A roller chain runs on the outside of a flat upright plate, between two equal sprockets whose axes are 203.2 mm apart, one below the other. Chain and sprockets fill a space 94 mm wide and 297 mm long, up to 38 mm off the plate. Hands must be kept out of it from every side. On the line between the axes the plate has M6 threads 70 and 133 mm below the upper axis. The plate reaches 75 mm to each side of that line beside the lower sprocket, 64 mm above the upper axis and 61.8 mm below the lower one; its two lower corners are rounded to 20 mm. Screw heads up to 9 mm high stand on it, the farthest reaching 71.8 mm to one side of the line. An outer cover leaves 60 mm from the plate. The guard sees crumbs, wiping and an occasional knock, and comes off for chain service. Twelve are needed yearly.

A closed box with its open side on the plate guards all round. At twelve a year I fold it from 1.5 mm 304 sheet rather than pay for a drawing tool.

The floor is 150 x 320 mm and the four sides are 49 mm high, so their edges meet the plate, except at its two rounded lower corners. There the box overhangs and leaves openings of up to 4 mm, too narrow for a finger. Inside, the chain has about 10 mm at each end, 26 mm at each side and 9 mm in front. The farthest screw head on the plate clears the side by 1.7 mm. The box stays 11 mm short of the outer cover.

Both fixing holes, 6.6 mm, are in the floor, 63 mm apart. Long screws pass between the two chain strands, so no outside flange is needed and two screws free the guard. They need spacers of 47.5 mm, or tightening would dish the floor.

The corners are not welded. Their gaps are about 2 mm, too narrow for a finger.

CAD program (CadQuery, mm):

```python
"""Chain guard. The floor's outer face lies on z = 0, its middle halfway between the axes; +y points to the upper axis, +z to the plate."""

import cadquery as cq

CLEARANCE = {6: 6.6}
SHEET = 1.5

CHAIN_PITCH = 12.7
CHAIN_SPAN = 16
CHAIN_CENTRES = CHAIN_SPAN * CHAIN_PITCH
GUARD_W, GUARD_L = 150, 320
GUARD_H, GUARD_SCREWS = 49, (-70, -133)


def channel(plane, width, length):
    """A folded floor with a flange on either side, running along the plane's normal."""
    t, h = SHEET, GUARD_H
    outer = width / 2
    inner = outer - t
    reach = outer - 2 * t  # the flat floor ends where the bends begin
    return (
        cq.Workplane(plane)
        .moveTo(-outer, h)
        .lineTo(-outer, 2 * t)
        .tangentArcPoint((-reach, 0), relative=False)
        .lineTo(reach, 0)
        .tangentArcPoint((outer, 2 * t), relative=False)
        .lineTo(outer, h)
        .lineTo(inner, h)
        .lineTo(inner, 2 * t)
        .tangentArcPoint((reach, t), relative=False)
        .lineTo(-reach, t)
        .tangentArcPoint((-inner, 2 * t), relative=False)
        .lineTo(-inner, h)
        .close()
        .extrude(length / 2, both=True)
    )


# Each pair of flanges is as long as the flat floor, which leaves the corners open
part = channel("XZ", GUARD_W, GUARD_L - 4 * SHEET).union(
    channel("YZ", GUARD_L, GUARD_W - 4 * SHEET)
)

screw_holes = (
    cq.Workplane("XY")
    .pushPoints([(0, y + CHAIN_CENTRES / 2) for y in GUARD_SCREWS])
    .circle(CLEARANCE[6] / 2)
    .extrude(SHEET)
)

result = part.cut(screw_holes)
```
